Cells must reach our pulse chamber at 15 °C or below, from a 22 °C room. They flow through a soft tube, 4 mm outside and 2.4 mm inside, which the user lays against a cold block. That block is yours.

Zero is the centre of the Peltier module's cold face, 40 x 40 mm; x runs along the tube, z toward the user. The tube's axis lies at z = 42 and is straight from x = -67 to +66. A 1.5 mm blade wipes the tube in and reaches down to z = 43.5. The blade's legs run 13 mm to either side of the axis, down to z = 42. The cartridge's wall begins at z = 46.

The deck's front face is at z = 1, with a 130 x 48 mm window. M3 threads behind it, at x = ±28, y = ±16.5, can clamp the block. A 3 x 18 mm thermistor enters from behind at (42, 5.5).

Expect condensate and ethanol. 300 a year.

Contact with the tube decides how well this block cools. Its groove is 3.7 mm wide for a 4 mm tube, so the soft tube presses on both flanks. The mouth flares to 5.7 mm and leads the tube in under the blade.

The block is 126 mm long, nearly the whole straight run. It cools 126 x 4.5 = 570 mm³ of liquid at a time. Whether this reaches 15 °C is to be tested.

Aluminium 6061-T6 conducts well and mills easily; anodising protects it from condensate. The nose is 22 mm wide, which leaves 2 mm to the blade's legs. It costs little temperature: 0.039 / (167 x 0.126 x 0.022) = 0.08 K per watt from foot to tip.

The foot, 126 x 44 x 6 mm, covers the module and clears the window by 2 mm all round. Its four screws stand beside the nose and outside the module. A blind hole, 3.1 x 20 mm, brings the thermistor up into the nose.

The model, in build123d:

```python
"""Cooling block."""

from math import radians, sin, tan
from build123d import *

DECK_Y = -75
DECK_T = 5
TUBE = 4
GRIP = 0.3
COOLER_SIZE = (126, 44)
COOLER_Y = -116
PELTIER_T = 4
COOLER_NOSE = 22
COOLER_FOOT = 6
FIN_PITCH = 11
Z = Vector(0, 0, 1)
CUT = Mode.SUBTRACT
SIDES = (-1, 1)


def grid(dx, dy, about=(0, 0)):
    return sorted({(about[0] + i * dx, about[1] + j * dy) for i in SIDES for j in SIDES})


BLOCK_HOLES = grid(28, 1.5 * FIN_PITCH)
SINK_PORTS = grid(42, 0, (0, FIN_PITCH / 2))  # for the leads of Peltier module and thermistor


def path(points, radii, close=False):
    """Straight runs with a bend of the given radius at each corner."""
    edges, ends = [], []
    for k, (p, r) in enumerate(zip(points, radii)):
        a, b = (points[k - 1] - p).normalized(), (points[(k + 1) % len(points)] - p).normalized()
        if r <= 0 or not close and k in (0, len(points) - 1):
            ends.append((p, p))
            continue
        half = radians(a.get_angle(b)) / 2
        ends.append((p + a * (r / tan(half)), p + b * (r / tan(half))))
        edges.append(Edge.make_three_point_arc(ends[-1][0], p + (a + b).normalized() * (r / sin(half) - r), ends[-1][1]))
    runs = zip(ends, ends[1:] + ends[:1] * close)
    return Wire(edges + [Edge.make_line(a[1], b[0]) for a, b in runs if (a[1] - b[0]).length > 1e-6])


def outline(corners, inset=0):
    """A face from corners (u, v) or (u, v, radius), drawn in by inset."""
    if sum(a[0] * b[1] - a[1] * b[0] for a, b in zip(corners, corners[1:] + corners[:1])) < 0:
        corners = corners[::-1]
    given, points, radii = [Vector(c[0], c[1]) for c in corners], [], []
    for k, (p, c) in enumerate(zip(given, corners)):
        a, b = (p - given[k - 1]).normalized(), (given[(k + 1) % len(given)] - p).normalized()
        points.append(p + Z.cross(a + b) * (inset / (1 + a.dot(b))))
        radii.append(c[2] - inset * (1 if a.cross(b).Z > 0 else -1) if c[2:] else 0)
    return Face(path(points, radii, close=True))


def span(u0, u1, v0, v1, r=0):
    return [(u, v, r) if r else (u, v) for u, v in ((u0, v0), (u1, v0), (u1, v1), (u0, v1))]


def rect(w, h, r=0, about=(0, 0)):
    return span(about[0] - w / 2, about[0] + w / 2, about[1] - h / 2, about[1] + h / 2, r)


def both_sides(half):
    return half + [(-c[0], *c[1:]) for c in half[::-1]]


def prism(corners, start, end, plane=Plane.XY, mode=Mode.ADD, inset=0, taper=0):
    face = plane.offset(start).location * outline(corners, inset)
    extrude(face, abs(end - start), plane.z_dir * (1 if end > start else -1), taper=taper, mode=mode)


def rods(places, d, start, end, plane=Plane.XY, mode=Mode.ADD):
    add([Solid.make_cylinder(d / 2, abs(end - start), Plane(plane.from_local_coords((u, v, min(start, end))), z_dir=plane.z_dir)) for u, v in places], mode=mode)


def holes(places, d, start, end, plane=Plane.XY):
    rods(places, d, start, end, plane, CUT)


GROOVE = (TUBE - GRIP) / 2

nose = DECK_Y - COOLER_Y + DECK_T - PELTIER_T
with BuildPart() as p:
    prism(rect(*COOLER_SIZE, 3), 0, COOLER_FOOT)
    prism(rect(COOLER_SIZE[0], COOLER_NOSE), COOLER_FOOT, nose + 3)
    prism(both_sides([(GROOVE + 1, nose + 3), (GROOVE, nose + 2), (GROOVE, nose - TUBE / 2, 1.5)]), -COOLER_SIZE[0], COOLER_SIZE[0], Plane.YZ, CUT)
    holes(BLOCK_HOLES, 3.4, 0, COOLER_FOOT)
    holes(SINK_PORTS[1:], 3.1, 0, 20)  # thermistor

result = p.part
```
